The leg housing of a tilt table has a long open slot down each side, where nothing may stand. A cover over the housing must still be held near both ends of each slot, so four brackets reach out over the slots.

Lengths are from the root face, heights from the cover's underside.
- Root: a 16 mm square upright at one end of the slot, a 3 mm end plate at the other.
- Cover screw: M4 from above, at 80 mm.
- Side strip: lies against the outer face; M4 screw at 66 mm, 6 mm down.
- The cover screw's line is 6 mm inside the strip; a stringer leaves 13.5 mm of width in all.
- Brushes in the slot reach up to 36 mm below the datum.
- For the first 52 mm, the covers overhead come down to 10 mm below it.
- A 135 kg patient may sit on the cover, at worst over one bracket.

Make 400 a year, all alike.

This is a cantilever squeezed between brushes and covers. The arm's underside lies 35 mm below the datum, 1 mm over the brushes, and its top 12 mm below, 2 mm under the covers. That leaves 23 mm of depth. The width is 12 mm, which puts the cover screw on the centre line and clears the stringer by 1.5 mm.

With the whole patient on one bracket, the root sees 1,324 x 80 / (12 x 23² / 6) = 100 MPa. S235 is enough for the bracket, and it welds to both kinds of root. How the 3 mm end plate takes this moment is still to be tested.

From 58 mm outward the end steps up to the datum and carries the cover. It is 88 mm long in all. One M4 thread goes 14 mm down from the top, the other across. I mill the profile from bar and drill it: the step's inner corner has a 3 mm radius for the cutter, and the free lower corner is rounded to 6 mm.

The model, in OpenSCAD:

```openscad
// Lower post: the root face is y = 0, and the cover's underside, from which the brief measures heights, is z = 93.

$fn = 96;
eps = 0.01;

COVER_T = 2;
UPPER_FACE = 85;
LOWER_FACE = 95;
SLOT_TOP = 49;
BRUSH_BACK = 8;
// the lower cover's posts reach over the slot from its two ends
LOWER_POST_T = 12;
LOWER_POST_REACH = 80;
LOWER_STRIP_SCREW = [66, 87];

half = LOWER_POST_T / 2;
low = SLOT_TOP + BRUSH_BACK + 1;
neck = UPPER_FACE - COVER_T - 2;
top = LOWER_FACE - COVER_T;
rise = LOWER_STRIP_SCREW[0] - 8;
end = LOWER_POST_REACH + 8;

end_r = 6;
neck_r = 3;
screw_d = 4;
screw_depth = 14;

// Points of an arc about centre c, from angle a to angle b
function arc(c, r, a, b, steps = $fn / 4) =
    [for (i = [0 : steps]) let (t = a + (b - a) * i / steps) c + r * [cos(t), sin(t)]];

// Side view of the post, as (y, z)
module outline() {
    polygon(concat(
        [[0, low]],
        arc([end - end_r, low + end_r], end_r, -90, 0),
        [[end, top], [rise, top]],
        arc([rise - neck_r, neck + neck_r], neck_r, 0, -90),
        [[0, neck]]
    ));
}

difference() {
    translate([-half, 0, 0])
        rotate([90, 0, 90])
            linear_extrude(LOWER_POST_T)
                outline();

    translate([0, LOWER_POST_REACH, top - screw_depth])
        cylinder(d = screw_d, h = screw_depth + eps);

    translate([-half - eps, LOWER_STRIP_SCREW[0], LOWER_STRIP_SCREW[1]])
        rotate([90, 0, 90])
            cylinder(d = screw_d, h = LOWER_POST_T + 2 * eps);
}
```
